- A fixed upright axle for a belt-driven door hub; it also props the middle of a bin shelf that carries 10 kg.
- Heights are from the spindle's foot. It stands on a removable 4 mm shim on a 4 mm plate; both have an 8.1 mm hole on the axis.
- To change the endless belt, the shim is drawn out sideways while the spindle stays hung from the shelf.
- Two 6002 bearings (15 x 32 x 9) sit at 2 to 11 and 33 to 42, with a loose spacer between and a loose sleeve above.
- The shelf's underside is at 66 and has a countersunk M5 hole on the axis.
- The belt pulls up to 300 N sideways at 13.5.
- Yearly need: 3,000.

Since the shim must slide out, nothing on the spindle may reach down into it. I leave the foot flat and bore it 8.1 mm wide and 13 mm deep, with an M6 thread beyond. A bought shoulder screw from below then centres plate, shim and spindle together, and once it is out the shim is free. An M5 thread in the top hangs the spindle from the shelf meanwhile.

The foot is a collar 20 mm across and 2 mm high, on which the lower bearing's inner ring rests. Above it one 15.01 mm seat runs up to a lead-in at the top, so the bearings, a light press fit, and the loose spacer and sleeve all go on from above.

Taking the belt's full pull on the 66 mm between supports, bending is at most 3,200 N mm / 303 mm³ = 11 MPa at the bored section. Free-cutting steel is ample. It is turned from bar, with seat and shoulder in one chucking so that they run true, then zinc plated with the seat masked. A zinc layer of 5 to 8 µm would add 10 to 16 µm to the seat's diameter, and the light press fit has only 10 µm of interference. The bare seat is oiled instead.

The model, in FreeCAD:

```python
"""Door spindle."""

import FreeCAD as App
import Part
from FreeCAD import Vector

SHELF_TOP = 517
END_THREAD = (5, 12)
PLATE = 4
SHOULDER_SCREW = (8, 20, 6, 11)
DRIVE_Z = 439
DRIVE_TOP, SHELF_Z = DRIVE_Z + PLATE, SHELF_TOP - PLATE
SHIM = (20, SHOULDER_SCREW[0] + 0.1, 4)  # slides out from under the spindle, so that a belt can pass
SPINDLE_Z = DRIVE_TOP + SHIM[2]
BEARING = (15, 32, 9)  # 6002
SPINDLE_SEAT = BEARING[0] + 0.01
HUB_Z = 449


def round_piece(profile):
    """A piece turned to (diameter, z) corners."""
    points = [Vector(0, 0, profile[0][1])]
    points += [Vector(d / 2, 0, z) for d, z in profile]
    points += [Vector(0, 0, profile[-1][1]), points[0]]
    face = Part.Face(Part.makePolygon(points))
    return face.revolve(Vector(0, 0, 0), Vector(0, 0, 1), 360)


SPINDLE_PROFILE = [(20, 0), (20, HUB_Z - SPINDLE_Z), (SPINDLE_SEAT, HUB_Z - SPINDLE_Z), (SPINDLE_SEAT, SHELF_Z - SPINDLE_Z - 0.8), (BEARING[0] - 1.6, SHELF_Z - SPINDLE_Z)]
SPINDLE_SOCKET = SHOULDER_SCREW[1] - PLATE - SHIM[2] + 1  # the shoulder screw pilots plate, shim and spindle

spindle = round_piece(SPINDLE_PROFILE)
spindle = spindle.cut(round_piece([(SHIM[1], 0), (SHIM[1], SPINDLE_SOCKET), (6, SPINDLE_SOCKET + 0.6), (6, SPINDLE_SOCKET + END_THREAD[1])]))
spindle = spindle.cut(Part.makeCylinder(END_THREAD[0] / 2, END_THREAD[1], Vector(0, 0, SPINDLE_PROFILE[-1][1]), Vector(0, 0, -1)))

result = spindle
Part.show(result)
```
